The red robot loses its head when it is hit: a spring throws it up with 2.3 N over 4 mm, so the head has to be light. You have the front half, with the face.

Datum: the top of the torso's neck, on the centre line and on the seam with the rear half; y up, z forward.

- At rest the head hangs 0.8 above the neck. A child's 50 N push closes that gap and stands the head on the neck.
- The torso's shoulders rise on each side from x = 6.5 at y = -0.2 to x = 20.6 at y = 8.8, then straight up to y = 14.
- The rear half carries a neck peg, 7 wide, that reaches 2.1 forward of the seam up to y = 2.4.
- One 2.3 screw from behind at y = 21.5; the rear half's tube bears at z = 1.
- A painted visor, 25 wide, covers y = 12 to 18 and has a 2.4 peg at y = 14.5.

60,000 a year.

Light and stiff means a closed, faceted shell rather than a solid face: ABS, 1.6 mm thick, moulded in red in two mould halves that open forward and back.

The underside is 13 mm wide at the neck and spreads to about 40 mm by y = 9.7, running about a millimetre above the torso's shoulders, so the head can leave straight up. A 50 N push stands on that closed underside.

A pocket 7.2 mm wide and 2.2 mm deep takes the part of the neck peg that crosses the seam, and so lines the halves up at the bottom. One boss behind the forehead takes the screw and holds the top. A 2.5 mm hole places the visor.

The face is built from a helmet block and a jaw that juts forward under the visor. Two fins rise to y = 39. The recessed panels and small ribs on the brow are surface relief that draws with the rest.

The part in build123d (millimetres):

```python
"""Red head front. Here y is measured from the floor: the datum, the top of the torso's neck, lies at y = 146.5."""

from functools import cache
from math import copysign, cos, radians, sin, tan
from build123d import *

wall = 1.6
draft = 1  # degrees, on outer faces
rib_draft = 0.6  # degrees, on ribs, bosses and bores
cement_gap = 0.05
pilot_d = 1.8
clear_d = 2.6
boss_d = 4.8
well_d = 5.2
well_boss_d = 7.6
well_floor = 1.6
peg_d = 2.4
neck_tip_z = 118
latch_z = 122.4
latch_t = 4
neck_w, neck_t, neck_notch = 7, 4.2, 1.5
head_gap = 0.8  # the head can be pushed so far past its catch
red_neck_z = 146.5


def oblong(x0, x1, y0, y1, r=0):
    return [(x0, y0, r), (x1, y0, r), (x1, y1, r), (x0, y1, r)]


def corners(outline):
    """Each corner, counter-clockwise, with the directions into and out of it and its radius."""
    if sum(a[0] * b[1] - b[0] * a[1] for a, b in zip(outline, [*outline[1:], outline[0]])) < 0:
        outline = outline[::-1]
    at = [Vector(*p[:2]) for p in outline]
    return [(p, (p - at[i - 1]).normalized(), (at[(i + 1) % len(at)] - p).normalized(), sum(outline[i][2:])) for i, p in enumerate(at)]


def inset(outline, by):
    moved = []
    for p, a, b, r in corners(outline):
        q = p + Vector(-a.Y - b.Y, a.X + b.X) * (by / (1 + a.dot(b)))
        moved.append((q.X, q.Y, r and max(r - by * copysign(1, a.cross(b).Z), 0.15)))
    return moved


def contour(outline, z=0):
    ends = []
    for p, a, b, r in corners(outline):
        p, half = p + Vector(0, 0, z), radians(a.get_angle(b)) / 2
        reach = r * tan(half)
        ends.append((p - a * reach, p + (b - a).normalized() * (r / cos(half) - r), p + b * reach) if r else (p,))
    edges = []
    for here, there in zip(ends, [*ends[1:], ends[0]]):
        edges += [Edge.make_three_point_arc(*here)] if len(here) > 1 else []
        edges.append(Edge.make_line(here[-1], there[0]))
    return Wire(edges)


def pad(outline, z0, z1, bevel=0, lean=draft, rise=None):
    """An extrusion from z0 to z1 that leans in by its draft; its far edge is bevelled in by bevel over the height rise."""
    slope, rise = tan(radians(lean)), rise or bevel
    levels = [(0, z0), (slope * (abs(z1 - z0) - rise), z1 - copysign(rise, z1 - z0))]
    levels += [(levels[1][0] + bevel, z1)] if bevel else []
    return Solid.make_loft([contour(inset(outline, by), z) for by, z in levels], ruled=True)


def prism(outline, z0, z1, plane=Plane.XY):
    return Solid.extrude(plane * Face(contour(outline, z0)), plane.z_dir * (z1 - z0))


def fin(outline, z0, z1):
    """A rib that has this outline at its tip z0 and thickens toward its root z1."""
    return pad(outline, z0, z1, lean=-rib_draft)


def turned(profile, axis=Axis.Z, angle=360):
    """A revolve of the outline (radius, length along the axis)."""
    across = Vector(0, 1, 0) if axis == Axis.X else Vector(1, 0, 0)
    plane = Plane(axis.position, x_dir=across, z_dir=across.cross(axis.direction))
    return Solid.revolve(plane * Face(contour(profile)), angle, axis)


def post(d, z0, z1, at=(0, 0), lean=rib_draft):
    """A round boss or core pin of diameter d at z0, slimmer toward z1."""
    r1 = d / 2 - abs(z1 - z0) * tan(radians(lean))
    return turned([(0, z0), (d / 2, z0), (r1, z1), (0, z1)]).moved(Pos(*at))


def facets(points, inside=0, lean=draft):
    """A faceted body that stands on z = 0, drafted along z; with inside, the room behind a wall of that thickness."""
    with BuildPart() as hull:
        ConvexPolyhedron(points)
    body = hull.solid()
    for face in body.faces():
        normal, foot = face.normal_at(), min((Vector(v) for v in face.vertices()), key=lambda v: v.Z)
        steep = abs(normal.Z) < sin(radians(lean))
        if steep:
            normal = (Vector(normal.X, normal.Y, 0).normalized() + Vector(0, 0, tan(radians(lean)))).normalized()
        if normal.Z > 0 and (steep or inside):
            body = body.split(Plane(foot - normal * inside, z_dir=normal), Keep.BOTTOM)
    return body


def armour(rows, inside=0, slope=1):
    """A faceted block through rows (y, x0, x1, depth, bevel); slope is the depth that the bevels take for each mm of width."""
    return facets([p for y, x0, x1, depth, b in rows for x, way in ((x0, 1), (x1, -1))
                   for p in ((x, y, 0), (x, y, depth - b * slope), (x + way * b, y, depth))], inside)


def pair(solid):
    return [solid, solid.mirror(Plane.YZ)]


def fused(solids):
    return solids[0].fuse(*solids[1:]).solid()


def cut(solids):
    add(solids, mode=Mode.SUBTRACT)


def sunk(skin, outline, depth, z0, z1):
    """The cutter for a recess that follows a skin, which lies between z0 and z1 there."""
    return fin(outline, z0, z1) - skin.moved(Pos(0, 0, -depth))


def pilot_bosses(places, face, root, depth, clip=None):
    """Bosses from their root to the face where the screw enters, with a lead-in to the pilot hole."""
    way = copysign(1, root - face)
    bosses = [post(boss_d, face, root, at, -rib_draft) for at in places]
    add([boss & clip for boss in bosses] if clip else bosses)
    hole = turned([(0, face), (1.2, face), (pilot_d / 2, face + way * 0.4), (pilot_d / 2 - depth * 0.01, face + way * depth),
        (0, face + way * depth)])
    cut([hole.moved(Pos(*at)) for at in places])


def screw_wells(places, face, root, clip=None, nest=0.8):
    """Tubes that sink a screw's head down to a floor at face; the other shell's boss nests in their tip."""
    way = copysign(1, root - face)
    tubes = [post(well_boss_d, face - way * nest, root, at, -rib_draft) for at in places]
    add([part for tube in tubes for part in (tube & clip, tube.split(Plane.XY, Keep.BOTTOM)) if part] if clip else tubes)
    seat, top = face + way * well_floor, root + way * 3
    mouth = [(0, face - way), (boss_d / 2 + 0.2, face - way), (boss_d / 2 + 0.1, face)] if nest else [(0, face)]
    hole = [*mouth, (clear_d / 2, face), (clear_d / 2, seat), (well_d / 2, seat), (well_d / 2 + abs(top - seat) * tan(radians(rib_draft)), top), (0, top)]
    cut([turned(hole).moved(Pos(*at)) for at in places])


def to_side(side):
    """Turns the shell that is being built into the half behind z = 0."""
    if side < 0:
        mirror(about=Plane.XY, mode=Mode.REPLACE)


side_view = Plane.YZ


def neck(side, base):
    """Adds the notched peg to a head's rear shell, or cuts its seat in the front one."""
    h, catch, shoulder_z = neck_t / 2, latch_z - 0.03, latch_z + latch_t + head_gap + 0.4
    if side > 0:
        cut(prism(oblong(-neck_w / 2 - 0.1, neck_w / 2 + 0.1, base - 1, base + 3), 0, h + 0.1))
    else:
        peg = [(neck_tip_z, -h + 0.5), (neck_tip_z, 0), (catch - 1.2, h), (catch, h), (catch, h - neck_notch),
            (shoulder_z, h - neck_notch), (shoulder_z, h), (base + wall, h), (base + wall, -h), (neck_tip_z + 0.5, -h)]
        add(prism(peg, -neck_w / 2, neck_w / 2, side_view))


def peg_holes(pegs):
    cut([post(peg_d + 2 * cement_gap, z + 3, z - 4.5, (x, y), 0) for x, y, z in pegs])


head_screw_face = 1
red_head_screw = (0, 168)


@cache
def red_head_skin(side, inside=0):
    base, d = red_neck_z + head_gap, 0 if side > 0 else 4
    yoke = [(base, -6.5, 6.5, 8 + d, 1.5), (base + 8.9, -20.2, 20.2, 8 + d, 1.5), (162, -20.2, 20.2, 7 + d, 1.5), (168.5, -18, 18, 3.5 + d, 1.5)]
    helmet = [(152, -11.3, 11.3, 14, 3.6), (169, -11.3, 11.3, 15, 3.6), (175.5, -10.6, 10.6, 11.3, 2), (183, -10, 10, 4.5, 1)]
    blocks = [armour(yoke, inside), armour(helmet, inside)]
    if side > 0:
        jaw = [(6, base + 0.3, 0), (5.2, base + 0.7, 23.5), (19.7, base + 9.1, 0), (19.3, base + 9.1, 9), (19.5, 160.5, 0), (19, 160, 7.5), (5, 152.5, 24),
            (4.5, 157.3, 18.5), (11.5, 157.6, 14.5)]
        blocks.append(facets([(x * way, y, z) for x, y, z in jaw for way in (-1, 1)], inside))
    return fused(blocks)


red_visor_peg = (0, 161, 14.3)
side = 1

with BuildPart() as shell:
    add(red_head_skin(side))
    add(pair(armour([(169, 8.8, 11.9, 10.5, 0.7), (177, 8.8, 11.9, 10.5, 0.7), (185.7, 8.6, 11, 3, 0.7)])))
    if side > 0:
        cut([sunk(red_head_skin(side), outline, 0.5, 4, 16) for outline in (oblong(-2.6, 2.6, 165.4, 170.2), oblong(-7.6, 7.6, 175.9, 181.8))])
        add([armour([(176.3, x - 1.1, x + 1.1, 11.7, 0.4), (180.3, x - 1.1, x + 1.1, 8, 0.4)]) for x in (-4.2, 0, 4.2)])
        add(armour([(148.5, -2, 2, 25, 0.4), (153, -2, 2, 25, 0.4), (154.5, -2, 2, 22, 0.4)]))
    cut(red_head_skin(side, wall))
    if side > 0:
        peg_holes([red_visor_peg])
        pilot_bosses([red_head_screw], head_screw_face, 20, 9, red_head_skin(side, wall / 2))
    else:
        screw_wells([red_head_screw], -head_screw_face, 20, red_head_skin(side, wall / 2))
    neck(side, red_neck_z + head_gap)
    to_side(side)

result = shell.part
```
